This is the body of the drive that turns a robot's trunk about a vertical axis; it stands on a steel column and passes on up to 343 N m of torque, at which its brake slips, and about 290 N m of bending. Measured back from the reducer's face, it locates a reducer 112 mm across (recess 84 mm wide and 4.5 mm deep, six M5 screws on 102 mm), a 25 × 32 × 4 shaft seal, a 25 × 37 × 7 bearing starting at 0.5 mm that takes 215 N of thrust both ways, an 85 × 27 mm stator from 8 mm, and a 4 mm thick end shield of 89.9 mm diameter from 35.5 mm. The column's face is at 60 mm, with six M5 screws on 102 mm and two 5 mm dowels but no pilot; 20 are needed a year.

Rotor and stator run with a small air gap, so all seats must share one axis. I turn them in one chucking from 6061-T6 bar, which also carries off the stator's heat.

The bores step up toward the rear: 32 mm for the seal, 37.02 for the bearing, 85.04 for the stator and 90 for the end shield. Bearing and stator seats leave a film for bonding, and the bearing's shoulder with its bond holds the thrust both ways. In front, a 4 mm spigot of 83.96 mm centres the reducer.

The wall is 11 mm at the rear, enough for M5 threads 10 mm deep at both ends. Two dowels opposite each other locate the drive on the column. If they took all of the 343 N m at 51 mm radius, each would press on 6 mm of aluminium with 3.4 kN, or 112 MPa. Two radial M4 set screws hold the end shield.

CAD program (OpenSCAD, mm):

```openscad
// Housing 32. Seal, front bearing, stator and end shield sit in it one behind
// the other; the reducer is bolted to its front and the column to its rear.
// z = 0 is the drive's output face: the reducer's face, from which the brief
// measures, is at z = -43, and the column's at -103. posts_at: the angle at
// which a cover is screwed to a housing; this one has none.

$fn = 96;
eps = 0.1;

// core
bearing = [25, 37, 7];      // bearing 6805
seal = [32, 4];
shield = 4;
set_screw = 4;

// size
d = 112;
length = 103;
gear = 43;
cup = 82;
ring_pcd = 102;
ring_m = 5;
ring_depth = 10;            // of the threads
count = 6;
stator_d = 85;
stator_l = 27;
bay = 90;

PRESS = 0.03;
BOND = 0.02;
SLIP = 0.04;
SHIELD_ANGLES = [-45, -135];      // the end shield's set screws
LEAD = 0.4;                       // lead-in chamfers
DOWEL_L = 12;                     // a dowel as thick as its screws clocks each flange
PITCH = 0.8;

// Where each part of a drive begins, from its output backward.
z_spigot = seal[1] - gear;
z_web = -gear - 0.5;
z_stator = -gear - bearing[2] - 1;
z_shield = z_stator - stator_l - 0.5;

// Bolts on a circle; none lies on -y, where the harness runs.
module bolt_circle(pcd, count) {
    for (k = [0 : count - 1])
        rotate([0, 0, 360 * k / count])
            translate([pcd / 2, 0, 0])
                children();
}

module drilled(d, depth) {
    translate([0, 0, -depth])
        cylinder(d = d, h = depth + eps);
}

module tapped(m, depth) {
    drilled(m, depth);
    drilled(m - PITCH, depth + 2 * PITCH);
}

// A blind hole, with its drill's point under the reamer's end.
module reamed(d, depth) {
    drill = round((d - 0.2) * 10) / 10;
    rotate_extrude()
        polygon([
            [0, eps],
            [d / 2, eps],
            [d / 2, -depth],
            [drill / 2, -depth],
            [drill / 2, -depth - 0.5],
            [0, -depth - 0.5 - 0.3 * drill]
        ]);
}

module dowel_seat(d) {
    reamed(d - PRESS, DOWEL_L / 2 + 1);
}

// Half the section of a round piece, from [diameter, z].
module section(points) {
    polygon([for (p = points) [p[0] / 2, p[1]]]);
}

module housing_section() {
    e = LEAD;
    spigot = cup + 2 - SLIP;
    seat = stator_d + SLIP;
    ring = bearing[1] + BOND;
    section([
        [seal[0] + 2 * e, z_spigot],
        [spigot - 2 * e, z_spigot],
        [spigot, z_spigot - e],
        [spigot, -gear],
        [d - 2 * e, -gear],
        [d, -gear - e],
        [d, e - length],
        [d - 2 * e, -length],
        [bay + 2 * e, -length],
        [bay, e - length],
        [bay, z_shield],
        [seat + 0.4, z_shield],
        [seat, z_shield + 0.2],
        [seat, z_stator],
        [ring + 2 * e, z_stator],
        [ring, z_stator + e],
        [ring, z_web],
        [seal[0], z_web],
        [seal[0], z_spigot - e]
    ]);
}

module radial(r, z, angles) {
    for (a = angles)
        rotate([0, 0, a])
            translate([r, 0, z])
                rotate([0, 90, 0])
                    children();
}

// The column has no pilot, so two dowels locate the waist on it.
module column_dowels() {
    for (a = [0, 180])
        rotate([0, 0, a])
            translate([0, ring_pcd / 2, 0])
                dowel_seat(ring_m);
}

module housing() {
    difference() {
        rotate_extrude($fn = 288)
            housing_section();

        translate([0, 0, -gear])
            bolt_circle(ring_pcd, count)
                tapped(ring_m, ring_depth);

        translate([0, 0, -length])
            rotate([0, 180, 0]) {
                bolt_circle(ring_pcd, count)
                    tapped(ring_m, ring_depth);
                column_dowels();
            }

        radial(d / 2, z_shield - shield / 2 - 0.3, SHIELD_ANGLES)
            drilled(set_screw, (d - bay) / 2 + 0.3);
    }
}

housing();
```
